Design the near-side mast rail for a pallet stacker, one per truck, 200 a year. Heights are from its foot, depths from its face toward the body, and widths from its outer side.

Three carriage rollers run in it, 70.4 mm across and 33 wide, between 19 and 52 from the outer side. Their axes are 51.5 deep. A thrust roller at each one's end is set against the rail's side wall. The middle roller's axis rises to 1,855. The top one, 128 higher, may leave the rail and must find its way back. A navigation sensor looks out above 1,980.

Each roller presses with up to 15.6 kN, and the rail carries half of a 9.6 kN m carriage moment.

An end stop needs two M8 screws on the inward edge, 8 deep, heights 1,622 and 1,658. A cable duct needs M6 on the outer side, 26 deep, at 792, 855 and 1,750.

Rolled mast channel already has the right form: two thick flanges as tracks and a web for the thrust rollers. Sawing it to length needs no tooling. The steel is S355.

The section is 103 x 54 mm with 16 mm walls. Its 71 mm track leaves the rollers 0.6 mm. Half the carriage's moment gives 4.8 kN m / 73,500 mm3 = 65 MPa. A roller bends its flange harder: its 15.6 kN acts 19.5 mm from the web and spreads over about 39 mm of rail, which gives 15.6 kN x 19.5 mm / (39 x 16² / 6 mm3) = 183 MPa. Both together come to some 223 MPa at worst, against a yield of 355.

At 1,900 mm long it keeps the middle roller 45 mm inside the end and stays below the sensor's view. The top roller runs out, so both tracks are milled open by 2 mm over the last 15 to lead it back.

The M8 holes go into the flange's edge, 18 mm deep. The M6 threads in the web are blind, 9 mm deep, so the thrust rollers' track stays whole. The sawn top rim is broken by 0.3 mm.

The model, in FreeCAD:

```python
"""Near upright. It stands on z = 0 with its outer side at y = 0. x = 0 is the middle of its depth and +x points to the body, so the brief's depths count back from x = 51.5. The constants' heights count from the floor, 80 below the foot."""

import math
import FreeCAD as App
import Part
from FreeCAD import Vector

SIDES = (-1, 1)  # near, far
LEG_Z = 20
LEG_H = 60
LEG_TOP = LEG_Z + LEG_H
EDGE_BREAK = 0.3  # on cut edges that a hand meets
MAST_X = 37
MAST_DEPTH = 103
MAST_TOP = 1980
MAST_FLANGE, MAST_WALL, MAST_LEAD_IN = 54, 16, (2, 15)
MAST_FRONT, MAST_MID, MAST_FOOT = MAST_X + MAST_DEPTH, MAST_X + MAST_DEPTH / 2, LEG_TOP
MAST_STOP, MAST_STOP_PITCH, MAST_STOP_X = (20, 60), 36, MAST_FRONT - MAST_WALL / 2
DUCT_SCREW_X = 114
DUCT_SCREW_Z = (872, 935, 1830)
LIFT = 1510
SHOULDER_Z = LEG_TOP + 100
MAST_STOP_SCREWS = [SHOULDER_Z + LIFT + (MAST_STOP[1] + s * MAST_STOP_PITCH) / 2 for s in SIDES]
FAR = Vector(0, 1, 0)
NEAR = Vector(0, -1, 0)
PITCH = {3: 0.5, 4: 0.7, 5: 0.8, 6: 1, 8: 1.25, 10: 1.5, 12: 1.75, 16: 2}
CORE = {3: 2.5, 4: 3.3, 5: 4.2, 6: 5, 8: 6.8, 10: 8.5, 12: 10.2, 16: 14}


def tan(degrees):
    return math.tan(math.radians(degrees))


def tapped(shape, d, depth, points, normal):
    """Blind threads into the face that the points lie on and that looks along normal, drilled three pitches deeper."""
    r, drilled = CORE[d] / 2, depth + math.ceil(3 * PITCH[d])
    inward = normal * -1
    for point in points:
        thread = Part.makeCylinder(d / 2, depth, point, inward)
        drill = Part.makeCylinder(r, drilled - depth, point + inward * depth, inward)
        tip = Part.makeCone(r, 0, r * tan(31), point + inward * drilled, inward)
        shape = shape.cut(thread.multiFuse([drill, tip]))
    return shape


def upright():
    """The near upright: a rolled mast channel, with its back at y = 0. At its top both tracks open out to lead the upper rollers back in, and the sawn rim is broken by hand."""
    track, top, (flare, lead) = MAST_DEPTH / 2 - MAST_WALL, MAST_TOP - MAST_FOOT, MAST_LEAD_IN
    channel = Part.makeBox(MAST_DEPTH, MAST_FLANGE, top, Vector(-MAST_DEPTH / 2, 0, 0))
    outline = [
        (-track, 0),
        (track, 0),
        (track, top - lead),
        (track + flare, top),
        (-track - flare, top),
        (-track, top - lead),
        (-track, 0),
    ]
    mouth = Part.Face(Part.makePolygon([Vector(x, MAST_WALL, z) for x, z in outline]))
    shape = channel.cut(mouth.extrude(Vector(0, MAST_FLANGE - MAST_WALL, 0)))
    rim = [e for e in shape.Edges if e.CenterOfMass.z > top - 0.01]
    shape = shape.makeChamfer(EDGE_BREAK, rim)
    shape = tapped(shape, 8, 18, [Vector(MAST_STOP_X - MAST_MID, MAST_FLANGE, z - MAST_FOOT) for z in MAST_STOP_SCREWS], FAR)
    return tapped(shape, 6, 9, [Vector(DUCT_SCREW_X - MAST_MID, 0, z - MAST_FOOT) for z in DUCT_SCREW_Z], NEAR)


result = upright()
Part.show(result)
```
